Inside the base of a tabletop robot, this piece holds the neck's two bearings and the servo that turns it. From the neck's axis and the floor plate's top (x across, y back, z up, mm), bearings 42 across and 7 wide lie at z = 80 to 87 and 53 to 60, the lower one held by a ring with four M3 screws and two 4.3 mm holes on a 53 mm circle, the screws at 45° to the axes and the holes at 200° and 340° from x; the servo, with a 40 x 20 body and holes on 48 x 10, hangs output down at y = 54 with its ears' face at z = 58.4 and its body's middle at x = 10. The floor takes M3 screws at (±44, -2) and (±44, 60) and has 4.3 mm holes at (±44, 52), boards fill the space between x = ±37, and out to x = 48.5 in front of y = -9, speakers begin at ±52, and a driver must reach the boards' screws at (±33.5, 25.5) and (45, -13.5) from above; a hand on the head brings 5.2 N m and the gears 89 N, in dry rooms, 50 a year.

Legs 10 mm thick fit between boards and speakers, at x = 39 to 49. Each side is one plate with a tall opening, so leads and fingers can pass. A 6 mm deck joins them, and a 52 mm barrel hangs from it with 5 mm of wall round the bearings.

The hand's 5.2 N m becomes about 190 N at each bearing, 27 mm apart. With the head turned sideways, two webs, 4 mm thick and 20 high, carry that from the barrel to the legs. With the head facing forward it would only twist them, and the deck carries it: 2.6 N m on each side, over at least 40 mm of width, makes about 6 MPa of shear, where printed PETG bears some 20.

Each bearing enters from its own end and meets a shoulder, where the bore narrows to 39. The upper shoulder carries the head's weight.

The arch is printed in PETG upside down on its deck, with support under the upper shoulder. Printed seats would be neither round nor in line enough, so both are cut afterwards in one set-up, 0.08 under size for a press fit. Screws go into brass inserts, and printed pegs locate the arch on the floor and the ring on the barrel.

The part in CadQuery (millimetres):

```python
"""Arch. Each pan bearing enters from its own end and meets a shoulder; the upper shoulder carries the head. The pan servo hangs beside them. Here z runs from the table, and the floor plate's top lies at z = 7."""

from math import cos, hypot, radians, sin
import cadquery as cq

PLAY, LEAD_IN = 0.3, 0.5  # clearance of printed pieces, and the chamfer on seats
INSERT_D = 4
INSERT_HOLE = 7
INSERT_BOSS = 9
SEAT_PRESS = 0.08
PILOT_D, PILOT_L = 4, 3  # printed pegs that locate a piece before it is screwed
FLOOR_Z, FLOOR_T = 3, 4
FLOOR_TOP = FLOOR_Z + FLOOR_T
DRIVER_HOLE = 7
COMPUTER_AT = (6, -38)
COMPUTER_HOLES = [(x, y) for x in (-39, 19) for y in (-24.5, 24.5)]  # Raspberry Pi pattern, 58 x 49
MAIN_BOARD_Y = 50
MAIN_BOARD_HOLES = (67, 49)
SERVO, SERVO_AXIS_X = (40, 20), 10  # standard size; the shaft stands 10 from one end
SERVO_HOLES = (48, 10)
HORN_FACE = 18
HORN_GRIP = 5.4
MODULE = 1.5
TEETH = 36
GEAR_W = 10
GEAR_CENTRES = MODULE * TEETH
PAN_BEARING, BEARING_GAP = (30, 42, 7), 20  # 6806
DECK_Z, DECK_T, BARREL_D = 94, 6, 52
UPPER_BEARING_Z = DECK_Z - PAN_BEARING[2]
LOWER_BEARING_Z = UPPER_BEARING_Z - BEARING_GAP - PAN_BEARING[2]
HUB_L = 8
GEAR_Z = LOWER_BEARING_Z - HUB_L - GEAR_W
PAN_SERVO_Z = GEAR_Z + HORN_GRIP + HORN_FACE
LEG_X, LEG_Y, LEG, LEG_PILOT_Y = 44, (-2, 60), (10, 12), 52
DECK_NOSE, DECK_R, BEAM_H, WEB_T = (20, 28), 8, 10, 4  # the deck's front corners, the beam over the legs, the barrel's webs
RING_BORE = 39
RING_PCD = 53
RING_PILOT_ANGLES = (200, 340)  # the ring goes on one way round only


def polar(r, angle):
    return r * cos(radians(angle)), r * sin(radians(angle))


def square_on(pcd):
    """Four points on a pitch circle, between the axes."""
    return [polar(pcd / 2, 45 + 90 * k) for k in range(4)]


def grid(w, h):
    return [(i * w / 2, j * h / 2) for i in (-1, 1) for j in (-1, 1)]


SERVO_MIDDLE = SERVO[0] / 2 - SERVO_AXIS_X
SERVO_SEATS = [(SERVO_MIDDLE + x, GEAR_CENTRES + y) for x, y in grid(*SERVO_HOLES)]
LEG_SEATS = [(s * LEG_X, y) for s in (-1, 1) for y in LEG_Y]
LEG_PILOTS = [(s * LEG_X, LEG_PILOT_Y) for s in (-1, 1)]
RING_PILOTS = [polar(RING_PCD / 2, angle) for angle in RING_PILOT_ANGLES]
RING_SEATS = square_on(RING_PCD)
BOARD_SEATS = [(COMPUTER_AT[0] - x, COMPUTER_AT[1] - y) for x, y in COMPUTER_HOLES] + [(x, MAIN_BOARD_Y + y) for x, y in grid(*MAIN_BOARD_HOLES)]
BOARD_SCREWS = [(x, y) for x, y in BOARD_SEATS if hypot(x, y) > BARREL_D / 2]  # under the neck the computer only rests


def block(x, y, z):
    """A box between two values on each axis."""
    return cq.Workplane("XY", origin=(min(x), min(y), min(z))).box(
        abs(x[1] - x[0]), abs(y[1] - y[0]), abs(z[1] - z[0]), centered=False
    )


def rods(points, z, d, length):
    """A round rod up from each point."""
    return cq.Workplane("XY", origin=(0, 0, z)).pushPoints(points).circle(d / 2).extrude(length)


def pilots(points, z):
    """A chamfered peg down from each point."""
    return rods(points, z - PILOT_L, PILOT_D, PILOT_L).faces("<Z").edges().chamfer(LEAD_IN)


half, (front, rear), under = LEG_X + LEG[0] / 2, (LEG_Y[0] - LEG[1] / 2, LEG_Y[1] + LEG[1] / 2), DECK_Z - DECK_T
window, (nose_x, nose_y) = (LEG_Y[0] + LEG[1] / 2, LEG_PILOT_Y - PILOT_D), DECK_NOSE

deck = (
    cq.Workplane("XY", origin=(0, 0, under))
    .polyline([(half, front), (half, rear), (-half, rear), (-half, front), (-nose_x, -nose_y), (nose_x, -nose_y)])
    .close()
    .extrude(DECK_T)
    .edges("|Z")
    .edges("<Y")
    .fillet(DECK_R)
)
servo_opening = (
    cq.Workplane("XY", origin=(SERVO_MIDDLE, GEAR_CENTRES, under))
    .rect(SERVO[0] + 2 * PLAY, SERVO[1] + 2 * PLAY)
    .extrude(DECK_T)
)
deck = deck.cut(servo_opening)

leg_window = (
    cq.Workplane("YZ", origin=(half - LEG[0], sum(window) / 2, 0))
    .slot2D(2 * (under - BEAM_H), window[1] - window[0], 90)
    .extrude(LEG[0])
)
legs = block((half - LEG[0], half), (front, rear), (FLOOR_TOP, under)).cut(leg_window)

arch = (
    deck.union(legs)
    .union(legs.mirror("YZ"))
    .union(block((-LEG_X, LEG_X), (LEG_Y[0] - WEB_T / 2, LEG_Y[0] + WEB_T / 2), (under - BEARING_GAP, under)))  # webs from barrel to legs
    .union(rods([(0, 0)], LOWER_BEARING_Z, BARREL_D, under - LOWER_BEARING_Z))
    .union(rods(RING_SEATS + RING_PILOTS, LOWER_BEARING_Z, INSERT_BOSS, under - LOWER_BEARING_Z))
    .union(pilots(LEG_PILOTS, FLOOR_TOP))
    .union(pilots(RING_PILOTS, LOWER_BEARING_Z))
)
for s in (-1, 1):
    arch = arch.union(
        block(
            (SERVO_MIDDLE + s * (SERVO[0] / 2 + PLAY), SERVO_MIDDLE + s * (SERVO_HOLES[0] + INSERT_BOSS) / 2),
            (GEAR_CENTRES - SERVO[1] / 2, GEAR_CENTRES + SERVO[1] / 2),
            (PAN_SERVO_Z, under),
        )
    )

# the bore, with a bearing seat at each end
seat_r = (PAN_BEARING[1] - SEAT_PRESS) / 2
neck = (
    cq.Workplane("XZ")
    .polyline([
        (0, LOWER_BEARING_Z),
        (seat_r + LEAD_IN, LOWER_BEARING_Z),
        (seat_r, LOWER_BEARING_Z + LEAD_IN),
        (seat_r, LOWER_BEARING_Z + PAN_BEARING[2]),
        (RING_BORE / 2, LOWER_BEARING_Z + PAN_BEARING[2]),
        (RING_BORE / 2, UPPER_BEARING_Z),
        (seat_r, UPPER_BEARING_Z),
        (seat_r, DECK_Z - LEAD_IN),
        (seat_r + LEAD_IN, DECK_Z),
        (0, DECK_Z),
    ])
    .close()
    .revolve(360, (0, 0, 0), (0, 1, 0))
)
arch = arch.cut(neck).cut(rods(BOARD_SCREWS, under, DRIVER_HOLE, DECK_T))
for seats, z in ((LEG_SEATS, FLOOR_TOP), (RING_SEATS, LOWER_BEARING_Z), (SERVO_SEATS, PAN_SERVO_Z)):
    arch = arch.cut(rods(seats, z, INSERT_D, INSERT_HOLE + 1))

result = arch
```
